In a 50 Hz contactor, the moving half of the magnet closes on a fixed E-shaped core and draws the contact carrier with it. The faces of the core's outer poles are the datum. The middle pole is 16 × 24 mm and the outer poles are 9 × 24 mm, with 11 mm between them; the middle one stands 0.2 mm lower, which keeps the armature from sticking. The coil drives 1.17 T through the middle pole. Its former has a bore of at least 16.4 × 24.4 mm, is 37 mm wide between the outer poles, and ends 10.5 mm above datum. The carrier lies on this part's back at 21 mm when the magnet is shut, and hangs on a 3 mm steel pin at 16.5 mm, parallel to the 24 mm side. The stroke is 6 mm, against springs of 7 N open and 47 N shut. Make 20,000 a year.

Alternating flux would heat solid steel, so the armature is a stack of 0.5 mm electrical steel stampings, 24 mm thick. It mirrors the core's poles: a 16 mm tongue and 9 mm legs.

The legs are 12 mm long, which leaves 1.5 mm over the coil former when shut. The yoke is 9 mm deep, like the legs, because each side carries half the tongue's flux.

Four 2.5 mm rivets hold the stack, two in line with each outer leg. Beside a rivet the leg is 6.5 mm wide and the flux density rises to 1.17 × 8 / 6.5 = 1.44 T, still below saturation. The pin's hole is in the middle of the yoke, where the flux divides to both sides. It is reamed 0.02 mm under the pin for a press fit.

The pole faces are ground flat after riveting, since any step between laminations would leave an air gap and make the magnet hum.

The part in CadQuery (millimetres):

```python
"""Armature, drawn upside down: the brief's heights above datum, with the magnet shut, run toward -z here."""

import cadquery as cq

TONGUE = 16
STACK = 24
CORE_WINDOW = 11
LEG = 9
YOKE = 9
ARMATURE_LEG = 12
CORE_Y = TONGUE / 2 + CORE_WINDOW + LEG
CORE_RIVET, CORE_RIVET_Y, CORE_RIVET_Z = (2.5, 4.4, 1.5), CORE_Y - LEG / 2, -7  # shank, head and its height
PIN_D = 3


def both(half):
    return -half, half


def core_rivets(leg):
    """Two in each outer leg."""
    return [(y, z) for y in both(CORE_RIVET_Y) for z in (CORE_RIVET_Z, -leg - YOKE / 2)]


def e_stack(leg):
    """Riveted E laminations with the pole faces at z = 0 and the yoke below."""
    windows = (
        cq.Workplane("YZ")
        .pushPoints([(y, -leg / 2) for y in both((TONGUE + CORE_WINDOW) / 2)])
        .rect(CORE_WINDOW, leg)
        .extrude(STACK / 2, both=True)
    )
    rivets = (
        cq.Workplane("YZ")
        .pushPoints(core_rivets(leg))
        .circle(CORE_RIVET[0] / 2)
        .extrude(STACK / 2, both=True)
    )
    return (
        cq.Workplane("XY", origin=(0, 0, -leg - YOKE))
        .box(STACK, 2 * CORE_Y, leg + YOKE, centered=(True, True, False))
        .cut(windows)
        .cut(rivets)
    )


bore = PIN_D - 0.02

pin_hole = (
    cq.Workplane("YZ")
    .center(0, -ARMATURE_LEG - YOKE / 2)
    .circle(bore / 2)
    .extrude(STACK / 2, both=True)
)
armature = e_stack(ARMATURE_LEG).cut(pin_hole)

result = armature
```
